- Catches the resist and solvent that a spinning wafer throws off. The operator lifts it out by hand, without tools, to empty and wash it; it has no drain.
- Depths are from the deck's top, in mm; all is round the spindle axis.
- Deck: a 304 opening carries the cup. The lid's walls stand on the deck, 336 apart inside.
- Fixed bowl beneath: 304 inside, its floor falling from 70 deep at radius 52 by 0.23 per mm outward.
- Splash ring: loose, 296 outside, with a 1 mm skirt whose lower edge must stand 45 deep.
- Wafer: up to 200 across, 13.5 deep.
- Centre: a separate turned neck for the spindle has a rim 68 across and 1 thick, its top face 43.5 deep. The joint must be tight.
- Photoresist, PGMEA and isopropanol, some millilitres per wafer.
- 100 a year are needed.

What the wafer throws off should run away from the spindle and wait there until the cup is emptied. The cup is spun from 1 mm 304 in two stages with an anneal, then polished so that resist wipes off. A mandrel costs little enough for 100 a year.

From a ledge 43.5 mm deep the floor falls outward at 24° into a gutter 85 mm deep. Below the ledge it holds about ½ × 108 × 48 × 2π × 108 mm³ = 1.76 litres, or 1.7 with the gutter's rounding taken off: many wafers' worth. The gutter still clears the fixed bowl by about 2 mm.

The wall is 300 mm inside. At 45 mm depth it steps in to 288 mm, and the splash ring's skirt stands on that step with 2 mm of play around it.

The 324 mm flange laps 10 mm over the deck all round, and stays at least 5 mm inside the lid's walls, even with the cup 1 mm off centre. The middle is cut out at 68 mm for the neck, which is too steep to spin from the same blank.

CAD program (OpenSCAD, mm):

```openscad
// Cup. The flange's underside lies on z = 0. The floor drains outward into the gutter; the step carries the splash ring.

$fn = 240;

SPUN_T = 1;
SPUN_R = 2;
CUP_D = 300;
CUP_FLANGE_D = 324;
CUP_LOWER_D = 288;
CUP_STEP = 45;
BOSS_R = 4;
LEDGE_D = 72;
LEDGE_DEPTH = 43.5;
FLOOR_SLOPE = 24;
GUTTER_R = 12;
SEAM_D = 68;

ARC_STEPS = 16; // segments in each bend of the sheet

function heading(a, b) = atan2(b.y - a.y, b.x - a.x);
function right_of(h) = [sin(h), -cos(h)];

// A bend of radius r at b, between the headings h1 and h2, moved to the right by t.
function bend(b, r, h1, h2, t) =
    let (
        turn = sign(h2 - h1),
        n1 = right_of(h1),
        n2 = right_of(h2),
        centre = [b.x, b.y] - turn * r * (n1 + n2) / (1 + n1 * n2)
    )
    [for (k = [0 : ARC_STEPS]) centre + (turn * r + t) * right_of(h1 + (h2 - h1) * k / ARC_STEPS)];

// The line that a spun sheet lies on, through [radius, height, corner radius], moved to the right by t.
function mandrel_line(points, t = 0) =
    let (n = len(points) - 1)
    concat(
        [[points[0].x, points[0].y] + t * right_of(heading(points[0], points[1]))],
        [for (i = [1 : n - 1])
            each bend(points[i], points[i][2],
                      heading(points[i - 1], points[i]), heading(points[i], points[i + 1]), t)],
        [[points[n].x, points[n].y] + t * right_of(heading(points[n - 1], points[n]))]
    );

module spun_section(points) {
    upper = mandrel_line(points);
    lower = mandrel_line(points, SPUN_T);
    polygon(concat(upper, [for (i = [len(lower) - 1 : -1 : 0]) lower[i]]));
}

SPUN_TRIM = 2; // the sheet is spun so much further in at the middle hole, then cut back
GUTTER_DEPTH = LEDGE_DEPTH + (CUP_LOWER_D - LEDGE_D) / 2 * tan(FLOOR_SLOPE);
CUP_LINE = [
    [SEAM_D / 2 - SPUN_TRIM, -LEDGE_DEPTH],
    [LEDGE_D / 2, -LEDGE_DEPTH, BOSS_R],
    [CUP_LOWER_D / 2, -GUTTER_DEPTH, GUTTER_R],
    [CUP_LOWER_D / 2, -CUP_STEP, SPUN_R],
    [CUP_D / 2, -CUP_STEP, SPUN_R],
    [CUP_D / 2, SPUN_T, SPUN_R],
    [CUP_FLANGE_D / 2, SPUN_T]
];

module cup() {
    rotate_extrude()
        difference() {
            spun_section(CUP_LINE);
            // middle hole
            translate([0, -GUTTER_DEPTH])
                square([SEAM_D / 2, GUTTER_DEPTH]);
        }
}

cup();
```
